- Purpose: carry a robot's forearm on the torque sensor of its twist joint, and close the joint to IP67.
- Datum: the sensor's rim face, on the joint axis. Plus is toward the forearm.
- Sensor: rim Ø88. Five M6 on a 78 mm circle at 36°, 108°, 180°, 252° and 324°; a Ø4 dowel on it at 90°. The screws come from the forearm and pass through.
- Forearm: starts at +12, Ø102, with a Ø63 spigot 3 long and a Ø5 dowel at 0° on the 78 mm circle. The seam needs a seal outside the screws.
- Joint seal: Ø118 seat, 4 deep, opening at −50. The neighbouring housing there is Ø128, with a swelling to 76 mm radius round 90°.
- A fixed sleeve of Ø98 reaches up to −30 inside; the collar turns round it.
- The joint's zero position must be visible at −90°.
- Loads: 120 N·m of twist, 330 N·m of tilt at peak.
- Yearly need: 1,000.

This is a short bell with one thick web, open at both ends. Nothing undercuts, so two steel mould halves with one core, drawn out at the joint's end, can form it again and again. I take gravity die casting in A356, then mill from both ends, and the zero mark from the side.

The outside runs in one curve from Ø128 at the joint to Ø102 at the forearm. Inside, the bell narrows from Ø112 to Ø98 toward the web. That clears the fixed sleeve and also gives the core its draft.

The web is 12 mm thick and is clamped between forearm and sensor by the through screws. The collar needs no threads of its own for this load. The sensor sits in a shallow Ø88 recess, and the forearm's spigot enters the Ø63 bore.

An O-ring groove of 90 mm inner diameter lies outside the screw circle, so water in the seam can't reach the screw holes. A groove 5 mm wide at the mouth marks zero.

The part in CadQuery (millimetres):

```python
"""Collar. The sensor's rim face, the brief's datum, lies at z = 66; plus z is toward the forearm."""

import cadquery as cq

STOCK = 2
LEAD = 0.5
RING_WIDTH = 13
FACE_PLATE_T = 1.5
O_WIDTH = 2.7
O_DEPTH = 1.5
SEAL_SEAT = 4
SEAL_SHOULDER = 3
SEAL_GAP = 4.5

# sized by its bearing, which carries forearm, wrist and load: 85 N m at rest, 330 at the peak of J3
cup_length, boss_t = 37, 6
bearing_w, flange_t = 18, 3
sensor_r, sensor_t = 44, 12
board_r, web_t, dowel = 30, 12, 4
lip_r = 59
rim_r, rim_n, rim_clear = 39, 5, 6.6
bearing_z = cup_length - boss_t + 2
bearing_top = bearing_z + bearing_w
sensor_z = bearing_top + flange_t
sensor_top = sensor_z + sensor_t
web_hole_r = board_r + 1.5

# J4
r, seat = 64, -3
plate_z = seat + RING_WIDTH
skirt_z = plate_z + FACE_PLATE_T + SEAL_GAP

MARK_W, MARK_DEEP, MARK_LONG = 5, 1.5, 11
FOREARM_R = 51
COLLAR_END = sensor_top + web_t
SEAM_DOWEL_D, SEAM_DOWEL_LENGTH = 5, 16
SEAM_O_RING = 45


def recess(z, way, r, deep, above=1):
    """A round seat with its lead-in, sunk into a plane."""
    corners = [(0, -deep), (r, -deep), (r, -LEAD), (r + LEAD + above, above), (0, above)]
    return (
        cq.Workplane("XZ")
        .polyline([(x, z + way * h) for x, h in corners])
        .close()
        .revolve(360, (0, 0, 0), (0, 1, 0))
    )


def reamed(spot, way, d, deep):
    """A blind dowel hole, with its slightly narrower pilot 1 mm deeper."""
    plane = cq.Workplane("XY", origin=spot)
    pilot = plane.circle((d - 0.2) / 2).extrude(way * (deep + 1))
    return plane.circle(d / 2).extrude(way * deep).union(pilot)


def collar_casting():
    """The collar as cast, but with both ends at their finished height: the stock to be milled off them is not drawn."""
    z = skirt_z
    return (
        cq.Workplane("XZ")
        .moveTo(FOREARM_R, COLLAR_END)
        .lineTo(web_hole_r - 3, COLLAR_END)
        .lineTo(web_hole_r - 2, sensor_top - STOCK)
        .lineTo(sensor_r + 5, sensor_top - STOCK)
        .lineTo(lip_r - SEAL_SHOULDER, z)
        .lineTo(r, z)
        .lineTo(r - 0.3, z + 15)
        .spline(
            [(56.5, z + 38), (FOREARM_R, COLLAR_END)],
            tangents=[(-0.03, 1), (-0.08, 1)],
            includeCurrent=True,
        )
        .close()
        .revolve(360, (0, 0, 0), (0, 1, 0))
    )


# zero mark, a slot that runs out over the skirt's edge
mark_start, mark_end = -4, MARK_LONG
zero_mark = (
    cq.Workplane("XZ", origin=(0, -(r - MARK_DEEP), skirt_z))
    .center(0, (mark_start + mark_end) / 2)
    .slot2D(mark_end - mark_start + MARK_W, MARK_W, 90)
    .extrude(MARK_DEEP + 3)
)

o_ring_groove = (
    cq.Workplane("XY", origin=(0, 0, COLLAR_END - O_DEPTH))
    .circle(SEAM_O_RING + O_WIDTH)
    .circle(SEAM_O_RING)
    .extrude(O_DEPTH + 1)
)

rim_holes = (
    cq.Workplane("XY", origin=(0, 0, sensor_top))
    .polarArray(rim_r, 180, 360, rim_n)
    .circle(rim_clear / 2)
    .extrude(web_t + 2)
)

result = (
    collar_casting()
    .cut(recess(skirt_z, -1, lip_r, SEAL_SEAT))
    .cut(recess(sensor_top - STOCK, -1, sensor_r, STOCK))
    .cut(recess(COLLAR_END, 1, web_hole_r, 20))
    .cut(zero_mark)
    .cut(o_ring_groove)
    .cut(rim_holes)
    .cut(reamed((0, rim_r, sensor_top), 1, dowel, 5))
    .cut(reamed((rim_r, 0, COLLAR_END), -1, SEAM_DOWEL_D, SEAM_DOWEL_LENGTH / 2 + 1))
)
```
